- Locks a switch box's cover while the switch is ON and frees it at OFF.
- Lies flat inside the box's side wall, on a rivet with an 8 mm shoulder, 2.9 mm long. Datum: rivet axis; u toward the box's top end, v toward the cover.
- Cover's catch: a ledge from u−14 to u4, top at v35.3, in the hook's plane. At ON the hook must overlap it by 4 mm with 2 mm of lift. The closing cover must be able to push past. Once closed, its underside is at v46.3, and the catch's own strip above the ledge comes down to v44.8.
- Handle axis at (62.5,2). A 12 mm wide driver, 51.4 mm out, stands at 222° (from u toward v) at OFF and must hold the hook 10° aside. Toward ON it swings away to 138°, up past the rivet and close along the hook's flank, which must stay outside its circle.
- Return spring: anchored at (−44.7,42), 11.1 mm inboard of the hook's wall-side face.
- The 1.2 mm wall can be slotted for a stop and for a tester's 3.5 mm screwdriver.
- Dry indoor air; 50,000 a year.

The nose sits almost over the pivot. Its underside is at v37.3, 2 mm above the ledge, and it meets the ledge between u0 and u4. A pull on the cover therefore turns the hook further on, not off. Ten degrees moves the nose 6.5 mm, which clears the 4 mm overlap by 2.5 mm.

The nose's top slopes, so the catch of a closing cover pushes it aside. A long toe ends in a 3 mm radius where the driver presses at OFF.

I stamp it from 2.5 mm S235 in a progressive die, tumble it and zinc-plate it. The 8.2 mm pivot hole gives 0.2 mm of play. A 5 mm peg, half-sheared from the plate, runs in the wall's slot and limits the swing without another part. The spring's tab is bent inboard to the anchor's line, with a 3 mm eye. A 4 mm hole takes the tester's screwdriver.

The model, in CadQuery:

```python
"""Cover hook.  The closing catch runs down the nose and pushes it aside;
at OFF the driver presses on the toe and keeps it aside."""

import cadquery as cq
from math import cos, radians, sin, sqrt

SHEET = 1.2
BOX_W = 145
TOP = 96.5
WALL = BOX_W / 2
RIM = TOP - SHEET
LATCH_T = 2.5
LATCH_PLAY = 0.2
PEG_D = 5
PEG_H = 1.4
RIVET_D = 8
EYE_D, TAB_W = 3, 8  # the return spring's eye, and the width of its tab
PIVOT_Y = 250
PIVOT_Z = 51
THROW = 84
LINK_X = 67.8
LINK_T = 3
LINK_BEND_R = 6
TANG_R = 53
PAWL_X = WALL - SHEET - LATCH_PLAY - LATCH_T
HOOK_Y = PIVOT_Y - 62.5
HOOK_Z = PIVOT_Z - 2
HOOK_SWING = 10
HOOK_PEG = (-1.5, 13)
HOOK_BITE, HOOK_PLAY, HOOK_TAB, HOOK_SPRING_X = 4, 2, (-11, 28), 60
RELEASE_AT, RELEASE_D = (2, 25), 4  # a screwdriver put through the wall frees the cover at ON
CATCH_Z = 84.3


def polar(r, angle):
    return cq.Vector(r * cos(radians(angle)), r * sin(radians(angle)))


def turned(point, angle):
    c, s = cos(radians(angle)), sin(radians(angle))
    return cq.Vector(point.x * c - point.y * s, point.x * s + point.y * c)


def folded(plane, root, y, end, t, r):
    """Section of a strip, t thick, that runs from root to y and is folded down to end with inside radius r."""
    return (
        plane.moveTo(root, 0)
        .lineTo(y - t / 2 - r, 0)
        .tangentArcPoint((y + t / 2, -t - r), relative=False)
        .lineTo(y + t / 2, end)
        .lineTo(y - t / 2, end)
        .lineTo(y - t / 2, -t - r)
        .tangentArcPoint((y - t / 2 - r, -t), relative=False)
        .lineTo(root, -t)
        .close()
    )


def latch_plate(outline, peg):
    """A latch from z = 0 down, with its pivot hole and a half-sheared stop peg."""
    pivot = cq.Workplane("XY").circle(RIVET_D / 2 + 0.1).extrude(-LATCH_T)
    stop = cq.Workplane("XY").center(*peg).circle(PEG_D / 2).extrude(PEG_H)
    return outline.cut(pivot).union(stop).cut(stop.translate((0, 0, -LATCH_T)))


def spring_tab(x, root, y, reach):
    """A latch's tab, which runs from root to y and is bent down there, with an eye for the spring."""
    section = folded(cq.Workplane("YZ", origin=(x, 0, 0)), root, y, -reach - 4.5, LATCH_T, 2)
    eye = cq.Workplane("XZ", origin=(x, y, -reach)).circle(EYE_D / 2).extrude(2, both=True)
    return section.extrude(TAB_W / 2, both=True).cut(eye)


outer, toe_r, (tab_x, tab_y), half = LINK_BEND_R + LINK_T, 3, HOOK_TAB, TAB_W / 2
cam_r = TANG_R + LINK_T / 2 - outer + sqrt(outer ** 2 - (PAWL_X - LINK_X + LINK_BEND_R) ** 2)
toe = turned(cq.Vector(PIVOT_Y - HOOK_Y, PIVOT_Z - HOOK_Z) + polar(cam_r + toe_r, 180 + THROW / 2), HOOK_SWING)
nose, top = CATCH_Z + HOOK_PLAY - HOOK_Z, RIM - 1 - HOOK_Z
toe_low, toe_high = toe - polar(toe_r, 68), toe + polar(toe_r, 61)
points = [
    (-7.5, 0), (3, -25), (toe_low.x, toe_low.y), (toe_high.x, toe_high.y), (10.5, -19), (6.5, 8), (6.5, 19), (8, 28), (11.5, 38),
    (11.5, top), (HOOK_BITE + 2, top), (0, nose + 0.8), (0, nose), (HOOK_BITE + 1, nose), (HOOK_BITE + 1, 33), (2, 31), (-3.5, 30),
    (-3.5, tab_y - 7), (tab_x + half, tab_y - 7), (tab_x + half, tab_y - 4), (tab_x - half, tab_y - 4), (tab_x - half, 15),
    (-10, 9),
]
outline = (
    cq.Workplane("XY").polyline(points).close().extrude(-LATCH_T)
    .union(cq.Workplane("XY").circle(7.5).extrude(-LATCH_T))
    .union(cq.Workplane("XY").center(toe.x, toe.y).circle(toe_r).extrude(-LATCH_T))
    .cut(cq.Workplane("XY").center(*RELEASE_AT).circle(RELEASE_D / 2).extrude(-LATCH_T))
)
hook = latch_plate(outline, HOOK_PEG).union(spring_tab(tab_x, tab_y - 5, tab_y, PAWL_X + LATCH_T - HOOK_SPRING_X))

result = hook
```
